Camera heads on a robot pan and tilt on short shafts, and this part holds such a shaft's two sealed bearings, each 17 × 35 × 10 mm, side by side. It sits behind a wall that has a 52 mm opening and four clearance holes for M5 on a 54 mm square about the shaft; a gearmotor 66 mm square, with M5 clearance holes on the same square, is fixed to its back and drives the shaft's 10 mm end. A head weighs about 9 kg and can tip the shaft with 20 N m, the unit works outdoors in spray, and the robot, of which one is built a year, has four.

Two things must line up on one axis here, the bearings and the motor, so a single milled block carries both. It is 70 mm square, a little over the motor, and 30 thick, in 6061, anodised against the wet.

The bearings' seat is bored 24 mm deep from the front, 0.01 under 35 for a light press. A shoulder with a 29 mm hole stops them; the hole lets the shaft through to the motor. They fill 20 mm, and a circlip groove just in front of them keeps them in. Their centres are 10 mm apart, so 20 N m puts about 2 kN on each, which bearings of this size stand at rest and at slow turning.

Four M5 threads run right through on the 54 mm square. The wall's screws enter them from the front and the motor's from the back, so one set of holes serves both.

The part in FreeCAD (millimetres):

```python
"""Swivel block."""

import FreeCAD as App
import Part
from FreeCAD import Vector

BORE_LEAD = 0.8
SEAT = 0.01
BORE_CLIP = {35: (1.5, 37, 1.6), 40: (1.75, 42.5, 1.85), 52: (2, 55, 2.15), 68: (2.5, 71, 2.65)}  # DIN 472: thickness, groove diameter and width


def corners(x, y):
    return [(i * x, j * y) for i in (1, -1) for j in (1, -1)]


SWIVEL = dict(side=70, t=30, screws=corners(27, 27), seat=24)
SWIVEL_BEARING = (17, 35, 10)


def drill(shape, z, points, d, depth):
    """Holes down from a height."""
    return shape.cut([Part.makeCylinder(d / 2, depth, Vector(x, y, z - depth)) for x, y in points])


def lead_in(shape, z, points, d, size=BORE_LEAD):
    """Chamfers the mouth of a milled seat."""
    return shape.cut([Part.makeCone(d / 2, d / 2 + size, size, Vector(x, y, z - size)) for x, y in points])


CENTRE = [(0, 0)]


def rounded(w, h, r, t):
    block = Part.makeBox(w, h, t, Vector(-w / 2, -h / 2, -t))
    upright = [e for e in block.Edges if e.BoundBox.ZLength > t / 2]
    return block.makeFillet(r, upright)


def clip_groove(shape, bore, z, table=BORE_CLIP):
    """The groove of a bore circlip that stands on z."""
    _, d, w = table[bore]
    return drill(shape, z + w, CENTRE, d, w)


s, (_, seat, width) = SWIVEL, SWIVEL_BEARING
body = rounded(s["side"], s["side"], 5, s["t"])
body = drill(body, 0, CENTRE, seat - 6, s["t"])
body = drill(body, 0, CENTRE, seat - SEAT, s["seat"])
body = lead_in(body, 0, CENTRE, seat - SEAT)
body = clip_groove(body, seat, 2 * width - s["seat"])
body = drill(body, 0, s["screws"], 5, s["t"])

result = body.removeSplitter()
Part.show(result)
```
